The cart's controller must know when the lift is fully up and fully down. A cam on the lift shaft turns half a revolution between the two, and its lobe sweeps a radius of 38 mm. Two M12 x 1 inductive sensors, threaded over 40 mm and with a range of 4 mm, look at it from opposite sides. You hold them both.

The shaft's axis is 70.7 mm above a mounting rail that has two M5 threads, 30 mm each side of the axis along the cart. Shaft and cam are lowered in from above after your part is fitted. Sensor nuts are 18 mm across flats and 6 mm high, and the gap must be adjustable. Expect some damp. 200 a year.

Two sensors facing each other across a shaft that comes from above call for a U, open at the top. I bend it from 3.04 mm S235 strip, 28 mm wide, which leaves room for the 18 mm nuts.

The legs stand 120 mm apart over their outsides. Their inner faces are 57 mm from the axis, 19 mm clear of the lobe. With a sensor's face set 2 mm off the lobe, half its range, the leg grips it near the middle of its thread, with space for a nut on each side. Turning the nuts sets the gap.

One 12.4 mm hole in each leg, 70.7 mm up, puts both sensors on the shaft's axis, and the legs end 15 mm above it. Two 5.5 mm holes in the base match the rail. A sensor weighs little, so the thin strip is stiff enough. It is tumbled and zinc plated against the damp.

The model, in FreeCAD:

```python
"""Switch bracket."""

import FreeCAD as App
import Part
from FreeCAD import Vector

T2 = 1.9
T3 = 3.04
T5 = 4.76
T6 = 6.35
T8 = 7.94
T10 = 9.53
BEND_R = {T2: 2, T3: 3.5, T5: 5, T6: 8, T8: 10}
CLEAR = {3: 3.4, 4: 4.5, 5: 5.5, 6: 6.6, 8: 9, 10: 11}  # ISO 273
BELLY_Z = T5
FLOOR_Z = BELLY_Z + T3
LIFT_Z = 88
SWITCH_LEG = 60
RAIL_SCREW = 30
RAIL_Z = FLOOR_Z + T10
WIDTH = 28


def bend_edges(shape, z):
    """The edges across the sheet at height z."""
    return [e for e in shape.Edges
            if abs(e.CenterOfMass.x) < 0.01 and abs(e.CenterOfMass.z - z) < 0.01]


height = LIFT_Z - RAIL_Z
top = height + 15
inside = SWITCH_LEG - T3

section = [
    (-SWITCH_LEG, top), (-SWITCH_LEG, 0), (SWITCH_LEG, 0), (SWITCH_LEG, top),
    (inside, top), (inside, T3), (-inside, T3), (-inside, top),
]
points = [Vector(-WIDTH / 2, y, z) for y, z in section]
part = Part.Face(Part.makePolygon(points + points[:1])).extrude(Vector(WIDTH, 0, 0))

# Bends
part = part.makeFillet(BEND_R[T3], bend_edges(part, T3))
part = part.makeFillet(BEND_R[T3] + T3, bend_edges(part, 0))

# Rail screws, and the switch through both legs
holes = [Part.makeCylinder(CLEAR[5] / 2, T3 + 2, Vector(0, y, -1)) for y in (-RAIL_SCREW, RAIL_SCREW)]
holes.append(Part.makeCylinder(12.4 / 2, 2 * SWITCH_LEG + 2, Vector(0, -SWITCH_LEG - 1, height), Vector(0, 1, 0)))

result = part.cut(holes)
Part.show(result)
```
